- Floor and belly of the cabin in a model submarine's clear bow dome; hides the trim lead. One a year.
- Datum: dome's base, on its axis. Dome wall 0.9 mm; outer radius 35.7 at the base, 35.2 at 10 mm ahead, 33.9 at 22, 30.9 at 34, 25 at 46, 18.8 at 54, 12 at 60.
- Furniture pegs, 2 mm thick, 1.2 long, on the centreline 13.75, 22.75 and 50.25 ahead; also 26.75 (14 to port), 23.75 (14 to starboard), 43.25 (7.5 to port), 3.75 (2 to port).
- Lead, 150 g, slides in from behind on an M3 stud 4.8 mm below its top: 34 wide, 12.5 high from 6 to 26 mm ahead, then narrowing to 22 by 7.5 at 44.
- An M5 air spigot enters from straight below, 11.75 ahead; its nut (8 mm flats) seats at radius 31.5. Air must reach the dome.

A thin skin that follows a dome, with bosses inside and no draft, suits nylon printing, and one piece pays for no mould. The outside keeps 0.15 mm from the dome for glue; skin and floor are 1.2 mm thick.

The lead sets the floor's height. With the floor 11.5 mm below the axis, the block's lower corners lie at a radius of 30.4 mm, and 26 mm ahead the skin's inside is less than 0.5 mm further out. A floor 1 mm lower would make them touch.

The back is open, so the lead slides out and air flows into the dome. At 44 mm ahead a boss, 12 mm wide, has a 4 mm hole for the stud's threaded insert. A rib 20 mm ahead cradles the lead with 0.2 mm of play. The skin thickens to a flat 11 mm across for the spigot's nut. Seven 2.4 mm holes take the pegs, and a small slot, 5.5 by 1.2 mm, pierces the floor to port.

The model, in CadQuery:

```python
"""Cockpit tub. In the dome's own frame: z ahead, x up. Air from the spigot leaves by the open back."""

import cadquery as cq

RING_D = 90
COLLAR_X = (-97, -73.5)
BOW_GASKET_GAP = 1.25
DOME_T, DOME_L = 0.9, 60
DOME_ROWS = ((35.7, 0), (35.2, 10), (33.9, 22), (30.9, 34), (25, 46), (18.8, 54), (12, DOME_L))  # radius, distance from the flange
DOME_X = COLLAR_X[0] - BOW_GASKET_GAP
AIR_X = (-110, -76.5)
SHANK_M, SHOULDER_R, NUT_SEAT_R, SHANK_L = 5, 35.4, 31.5, 7.1  # the spigot's shoulder and nut clamp dome and tub between these radii
NUT_SEAT_D = 11
FLOOR_Z = -11.5
TUB_WALL = 1.2
TUB_GAP = 0.15
PEG_HOLE = 2.4
SEAT_AT, CONSOLE_AT, STICK_AT, LEVER_AT = (-124, 0), (-153, 0), (-125, -14), (-122, 14)
KNOBS_AT = ((-141.5, -7.5), (-102, -2))
SEAT_PEGS = (3, 12)
CONSOLE_PEG = 4.5
VENT_AT, VENT_L, VENT_W = (-106.7, -29), 5.5, 1.2  # a slot in the floor
WEIGHT_W = 34
WEIGHT_H = 12.5
WEIGHT_Z = -17.5
WEIGHT_STOP = 44
WEIGHT_CRADLE = 20
INSERT_D, INSERT_L, INSERT_BOSS = 4, 4, (12, 8)


def dome_body(inset, top, base=0):
    """All that lies so far inside the dome's outer face, from base to the nose and below x = top."""
    outer = cq.Edge.makeSpline([cq.Vector(r, z, 0) for r, z in DOME_ROWS])
    line = []
    for k in range(13):
        p, t = outer.positionAt(k / 12), outer.tangentAt(k / 12)
        line.append((p.x - t.y * inset, p.y + t.x * inset))
    room = cq.Workplane("XY").box(
        RING_D, 2 * RING_D, DOME_L - inset - base, centered=(False, True, False)
    ).translate((top - RING_D, 0, base))
    return (
        cq.Workplane("XZ")
        .spline(line)
        .lineTo(0, line[-1][1])
        .lineTo(0, -DOME_T)
        .lineTo(line[0][0], -DOME_T)
        .close()
        .revolve(360, (0, 0), (0, 1))
        .intersect(room)
    )


SPIGOT_Z = DOME_X - AIR_X[0]  # in the dome's frame
PEGS_AT = [(SEAT_AT[0] + x, SEAT_AT[1]) for x in SEAT_PEGS] + [(CONSOLE_AT[0] + CONSOLE_PEG, CONSOLE_AT[1]), STICK_AT, LEVER_AT, *KNOBS_AT]
WEIGHT_TOP = FLOOR_Z - TUB_WALL

# cradle under the lead
cradle = cq.Workplane("XY").box(
    WEIGHT_H, 2 * WEIGHT_W, TUB_WALL, centered=(False, True, False)
).translate((WEIGHT_TOP - 2 * WEIGHT_H - 0.2, 0, WEIGHT_CRADLE))
# boss for the lead's stud
boss = cq.Workplane("XY", origin=(WEIGHT_Z, 0, WEIGHT_STOP)).box(
    2 * WEIGHT_H, *INSERT_BOSS, centered=(True, True, False)
)
# seat for the spigot's nut
nut_seat = cq.Workplane("YZ", origin=(-NUT_SEAT_R, 0, SPIGOT_Z)).circle(NUT_SEAT_D / 2).extrude(-SHANK_L)

room = dome_body(DOME_T + TUB_GAP + TUB_WALL, WEIGHT_TOP).cut(cradle).cut(boss).cut(nut_seat)

pegs = (
    cq.Workplane("YZ", origin=(FLOOR_Z, 0, 0))
    .pushPoints([(y, DOME_X - x) for x, y in PEGS_AT])
    .circle(PEG_HOLE / 2)
    .extrude(TUB_WALL + 0.1, both=True)
)
vent = (
    cq.Workplane("YZ", origin=(FLOOR_Z, 0, 0))
    .center(VENT_AT[1], DOME_X - VENT_AT[0])
    .slot2D(VENT_L, VENT_W, 90)
    .extrude(-TUB_WALL)
)
shank = (
    cq.Workplane("YZ", origin=(-SHOULDER_R, 0, SPIGOT_Z))
    .circle(SHANK_M / 2 + 0.2)
    .extrude(SHANK_L, both=True)
)
stud_hole = (
    cq.Workplane("XY", origin=(WEIGHT_Z, 0, WEIGHT_STOP))
    .circle(INSERT_D / 2)
    .extrude(INSERT_L + 1)
)

tub = (
    dome_body(DOME_T + TUB_GAP, FLOOR_Z, 0.5)
    .cut(room)
    .cut(pegs)
    .cut(vent)
    .cut(shank)
    .cut(stud_hole)
)

result = tub
```
